The male end of our 50 ohm Type N device needs its centre contact. Zero is the inner face of the insulator that holds it, and outward is positive.

Insulator: 3.0 mm bore from +0.6 to +5.9, then a recess 7.0 mm wide to +6.5. Washer: 3.0 mm bore, +6.5 to +8.0. Between them they must hold the contact both ways and keep it from turning. Ahead of the washer the conductor is 3.04 mm in air.

The connector's reference plane is at +19.6. The standard wants the 3.04 mm conductor to end in a shoulder 5.26 to 5.50 mm behind that plane, followed by a pin of 1.64 to 1.66 mm. The mating socket's tip comes to between +14.34 and +14.42 and must never be touched by the shoulder. The pin should not stick out past the plane, where it would get knocked.

The rear houses a sliding plunger, 2.14 mm in diameter, and a 2.0 mm spring seated at +6.8. Current is 0.2 A. Yearly need: 20,000.

Nothing on this contact has to flex, since the mating socket does the gripping. Free-cutting brass is enough, turned from rod and plated with gold over nickel for wear.

The shoulder goes at +14.2, which is 5.4 mm behind the plane. The nearest socket tip is at +14.34, so 0.14 mm stays open, or 0.08 mm with every length at its limit, and the depth is held by measuring shoulder and collar from each other to ± 0.02 mm.

The pin is 1.65 mm in diameter and 5.15 mm long. Its tip ends at +19.35, 0.25 mm inside the plane. The last 2.2 mm tapers to 0.4 mm, so it finds a socket that is slightly off centre; the 2.95 mm behind stays parallel for the socket's grip.

A 3.7 mm collar from +5.9 to +6.5 is trapped between recess and washer. That stops it lengthwise only: a plain 3.04 mm shank, held in the 3.0 mm bore by friction alone, could still turn in the insulator. So the shank behind the collar has a straight rolled knurl, 5 mm long and 3.12 mm over its ridges, which bite 0.06 mm into the bore all round. It is rolled before the well is drilled, while the shank is still solid. The rear well is 2.2 mm, leaving the plunger 0.06 mm of play and the pin 0.36 mm of wall under the knurl's grooves. It is blind at +6.8, where the spring seats.

The part in FreeCAD (millimetres):

```python
"""Centre pin."""

import FreeCAD as App
import Part
from FreeCAD import Vector

LINE_D = 3.04
PIN_D = 1.65
PIN_SETBACK = 5.4
SMALL_EDGE = 0.1
SPAN = 18.0
MALE_L = 18.6
BEAD_L = 6.5
KEEPER_T = 0.6
COLLAR_D = 3.7
COLLAR_L = 0.6
GRIP_L, GRIP_D = 5.0, 3.12  # straight knurl, rolled on the shank before the well is drilled; keeps the pin from turning
GRIP_GROOVES, GRIP_DEPTH = 36, 0.1
WELL_D, WELL_MOUTH, WELL_END = 2.2, 2.4, 6.8  # takes spring and plunger
PIN_L, POINT_L, POINT_D = 5.15, 2.2, 0.4
CARRIER_L = 16.0
FLOOR = (SPAN - CARRIER_L) / 2  # FLOOR + MALE_L is the reference plane, at +19.6
SHANK_START = KEEPER_T + SMALL_EDGE
PIN_SHOULDER = FLOOR + MALE_L - PIN_SETBACK
SHANK = [(LINE_D - 2 * SMALL_EDGE, SHANK_START), (GRIP_D, BEAD_L - COLLAR_L - GRIP_L), (GRIP_D, BEAD_L - COLLAR_L), (COLLAR_D, BEAD_L - COLLAR_L)]
WELL = [(WELL_MOUTH, SHANK_START), (WELL_D, SHANK_START + (WELL_MOUTH - WELL_D) / 2), (WELL_D, WELL_END)]
COLLAR = [(COLLAR_D, BEAD_L), (LINE_D, BEAD_L)]
PIN_END = [(LINE_D, PIN_SHOULDER), (PIN_D, PIN_SHOULDER), (PIN_D, PIN_SHOULDER + PIN_L - POINT_L), (POINT_D, PIN_SHOULDER + PIN_L)]

AXIS = Vector(0, 0, 1)


def half_section(profile):
    """The area between a profile and the axis."""
    points = [(0, profile[0][1]), *[(d / 2, z) for d, z in profile], (0, profile[-1][1])]
    points.append(points[0])
    return Part.Face(Part.makePolygon([Vector(x, 0, z) for x, z in points]))


pin = half_section([*SHANK, *COLLAR, *PIN_END]).revolve(Vector(), AXIS, 360)
pin = pin.rotated(Vector(), AXIS, 180 / GRIP_GROOVES)  # puts the seam in a groove, so that no land is split
well = half_section(WELL).revolve(Vector(), AXIS, 360)

r = GRIP_D / 2
corners = [(r + GRIP_DEPTH, 0), (r, GRIP_DEPTH), (r - GRIP_DEPTH, 0), (r, -GRIP_DEPTH), (r + GRIP_DEPTH, 0)]
groove = Part.Face(Part.makePolygon([Vector(x, y, 0) for x, y in corners])).extrude(Vector(0, 0, BEAD_L - COLLAR_L))
grooves = [groove.rotated(Vector(), AXIS, (i + 0.5) * 360 / GRIP_GROOVES) for i in range(GRIP_GROOVES)]

result = pin.cut(well).cut(grooves)
Part.show(result)
```
